When the parachute opens, a 6.5 kg drone hangs from this one fitting. The shock is 630 N. The line first pulls aft at about 25° above level, then swings upright.

The datum is the axis of the wing's main spar, a 20 mm carbon tube that runs across the aircraft. The fitting goes on it from the end, before the wing halves. The centre of gravity is 8.5 mm aft of the axis, and the aircraft should hang level. The line is a 2.5 mm cord, spliced through the fitting, and mustn't be cut by it.

There is a slot in the wing for it, 3.6 mm wide. It reaches 14 mm ahead and 14 mm aft of the axis and 12.8 mm down to a flat floor, and is open at the wing's surface, 21 mm up. From 4 mm aft and 6 mm up it widens to 9 mm for the cord. From 7 mm up its aft end is open to the parachute's tube, and the cord leaves there. Some rain gets in. Yearly quantity: 60.

The slot is 3.6 mm wide and the load lies in its plane, so a flat plate is enough: stainless steel 304, 3.04 mm thick, laser cut. Spread over the spar's width, 630 N presses with 630 / (20 × 3.04) = 10 MPa on the carbon.

A 20.2 mm hole goes over the spar, and the plate is bonded there. The eye is 8.5 mm aft and 12 mm up, right over the centre of gravity. It is 4 mm across for the 2.5 mm cord, and both edges are countersunk by 0.7 mm so that they don't cut it. That alone isn't enough: the cord's two legs close together beyond the plate and bear on its top and aft edges too, and on the corner between them, which the laser leaves sharp. So the whole outline is rounded to 0.5 mm on both faces. The eye and the rims of its countersinks are polished smooth.

The upright pull lies close to the aft side of the ring, which takes 87% of it: 546 N / (2.9 × 3.04 − 0.1) mm² = 63 MPa, before bending. The 0.1 mm² is what the rounding takes. A proof pull should confirm the rest.

The lower edge is straight and 0.3 mm above the slot's floor. It sets the eye's angle during bonding and helps to stop the plate from turning. The front upper corner is cut off.

CAD program (OpenSCAD, mm):

```openscad
// Parachute hanger. It is threaded on the spar and bonded, square to the slot's floor. Its eye is over the centre of gravity, so that the aircraft hangs level.
// It is drawn lying flat: from the spar's axis, x runs aft and y up

$fn = 96;

CENTRE_SPAR_D = 20;
// from the spar: its reach ahead and down, aft, and up
HANGER = [12.5, 13, 17];
HANGER_T = 3.04;
HANGER_EYE = [8.5, 12, 4];  // place and size of its eye
EYE_CHAMFER = 0.7;
HANGER_ROUND = 0.5;  // along the outline, on both faces
HANGER_CORNER = 4;
eps = 0.01;

reach = HANGER[0];
aft = HANGER[1];
top = HANGER[2];
u = HANGER_EYE[0];
v = HANGER_EYE[1];
d = HANGER_EYE[2];

function unit(a) = a / norm(a);

// Centre of the arc of radius r that rounds the corner p, between its neighbours a and b
function arc_centre(a, p, b, r) =
    let (m = unit(a - p), n = unit(b - p))
    p + (m + n) * r / abs(m[0] * n[1] - m[1] * n[0]);

// A disc with both rims rounded
module rounded_disc(r, thickness, round) {
    rotate_extrude()
        hull() {
            square([r - round, thickness]);
            for (y = [round, thickness - round])
                translate([r - round, y])
                    intersection() {
                        circle(round);
                        translate([0, -round]) square([round, 2 * round]);
                    }
        }
}

// A flat piece from its convex outline, with its corners and rims rounded
module plate(outline, thickness, corner, round) {
    n = len(outline);
    hull()
        for (i = [0 : n - 1])
            translate(arc_centre(outline[(i + n - 1) % n], outline[i], outline[(i + 1) % n], corner))
                rounded_disc(corner, thickness, round);
}

// A round hole, chamfered at both faces
module eye(r, thickness, chamfer) {
    rotate_extrude()
        polygon([
            [0, -eps],
            [r + chamfer + eps, -eps],
            [r, chamfer],
            [r, thickness - chamfer],
            [r + chamfer + eps, thickness + eps],
            [0, thickness + eps]
        ]);
}

difference() {
    // the cord's legs bear on the top and aft edges
    plate([[-reach, -reach], [aft, -reach], [aft, top], [u - d, top], [-reach, reach - d]],
          HANGER_T, HANGER_CORNER, HANGER_ROUND);

    translate([0, 0, -eps])
        cylinder(d = CENTRE_SPAR_D + 0.2, h = HANGER_T + 2 * eps);

    // so that the eye doesn't cut the cord; eye and rims are polished smooth
    translate([u, v, 0])
        eye(d / 2, HANGER_T, EYE_CHAMFER);
}
```
